- Holds a motor's power lead against pull, push and twist by pressing a rubber bush onto its jacket.
- Datum: midway between two M2 screws, on the lead's axis; x runs out along the lead.
- Screws: 8 mm to each side, heads 4 mm across. They stand in posts 5.4 mm across whose tops are level with the axis.
- Bush: 10.2 mm outside, from x = -3.5 to 1.8 mm. Its lower half lies in a cradle of about 9.5 mm bore that ends at x = 3 mm and has no lip.
- The outlet hood's front wall ends at x = -3.5 mm.
- Lead: 7.5 mm.
- The bush must not creep out along the lead.
- Outside the sealed space, but near a body at 108 °C.
- 20,000 a year.

The clamp completes the cradle's circle. It is a half shell with the same 9.5 mm bore, so the 10.2 mm bush is squeezed by about 0.7 mm across its diameter. The rubber has little room to escape, chiefly at the cradle's open front end, so the jacket must give way too. The ears bear on the posts, which fixes that squeeze however hard the screws are tightened.

The shell is 12.8 mm outside, a wall of 1.65 mm. It starts at x = -3.2 mm, 0.3 mm clear of the hood, so it can seat on the posts without catching. At x = 1.8 mm a lip closes in to 7.7 mm. It clears the lead but stops the upper half of the bush from creeping out, and its mouth widens to 8.3 mm to spare the jacket. The lower half has no lip in front of it: it can bulge forward, and is held back only by its grip in the cradle and by being one ring with the upper half.

The ears are 2.1 mm thick, and the shell is scalloped beside them for the screw heads. Everything draws in one direction, so the part is injection moulded in flame-retardant PA6-GF30.

The model, in FreeCAD:

```python
"""Lead clamp. The saddle that the hood's front screws draw down on the bush; its lip keeps the bush in. The origin lies between the screws, on the lead's axis."""

import math

import FreeCAD as App
import Part
from FreeCAD import Vector

DRAFT = 1
CLEAR = {2: 2.4, 3: 3.4, 4: 4.5}
SCALLOP_D = 4.6
POWER_FRONT = 10
POWER_SCREW_X, POWER_SCREW_Y = (-5.5, 13.5), 8
POWER_POST_D, CLAMP_EAR_T, CLAMP_SEAM = 5.4, 2.1, 0.3
SNOUT_D = 12.8
SNOUT_END = 16.5
POWER_LEAD_D = 7.5
BUSH_X = 7
SNOUT_BORE = 9.5
LEAD_BUSH = (7.3, 9.8, 3, 10.2, 5.3)  # its thin end seals in the hood, and the clamp squeezes its thick end onto the jacket


def drafted_bar(x0, x1, half_width, height):
    """A bar along y on z = 0, whose two long sides lean inwards by the draft."""
    inset = height * math.tan(math.radians(DRAFT))
    corners = [(x0, 0), (x1, 0), (x1 - inset, height), (x0 + inset, height)]
    points = [Vector(x, -half_width, z) for x, z in corners]
    return Part.Face(Part.makePolygon(points + points[:1])).extrude(Vector(0, 2 * half_width, 0))


rear, front = POWER_FRONT + CLAMP_SEAM - POWER_SCREW_X[1], SNOUT_END - POWER_SCREW_X[1]
lip, screws = BUSH_X + LEAD_BUSH[2] + LEAD_BUSH[4] - POWER_SCREW_X[1], [(0, -POWER_SCREW_Y), (0, POWER_SCREW_Y)]

snout = Part.makeCylinder(SNOUT_D / 2, SNOUT_D, Vector(0, 0, -SNOUT_D / 2)).rotated(Vector(0, 0, 0), Vector(0, 1, 0), 90)
saddle = drafted_bar(rear, front, SNOUT_D, SNOUT_D).common(snout)

# The ears: a drafted bar with a half cone at each end
ear_r = POWER_POST_D / 2
ear_top_r = ear_r - CLAMP_EAR_T * math.tan(math.radians(DRAFT))
ear_end = Part.makeCone(ear_r, ear_top_r, CLAMP_EAR_T, Vector(0, POWER_SCREW_Y, 0), Vector(0, 0, 1), 180)
ears = drafted_bar(-ear_r, ear_r, POWER_SCREW_Y, CLAMP_EAR_T).multiFuse(
    [ear_end, ear_end.rotated(Vector(0, 0, 0), Vector(0, 0, 1), 180)]).removeSplitter()
clamp = saddle.fuse(ears).removeSplitter()

# The bush's seat and the lip, revolved about the lead's axis
section = [Vector(x, 0, -r) for r, x in (
    (0, rear), (SNOUT_BORE / 2, rear), (SNOUT_BORE / 2, lip), (POWER_LEAD_D / 2 + 0.1, lip), (POWER_LEAD_D / 2 + 0.4, front), (0, front))]
bore = Part.Face(Part.makePolygon(section + section[:1])).revolve(Vector(0, 0, 0), Vector(1, 0, 0), 360)
clamp = clamp.cut(bore)

for x, y in screws:
    clamp = clamp.cut(Part.makeCone(SCALLOP_D / 2 - 0.1, SCALLOP_D / 2, SNOUT_D / 2, Vector(x, y, CLAMP_EAR_T)))
for x, y in screws:
    clamp = clamp.cut(Part.makeCone(CLEAR[2] / 2, CLEAR[2] / 2 - 0.04, CLAMP_EAR_T, Vector(x, y, 0)))

result = clamp.removeSplitter()
Part.show(result)
```
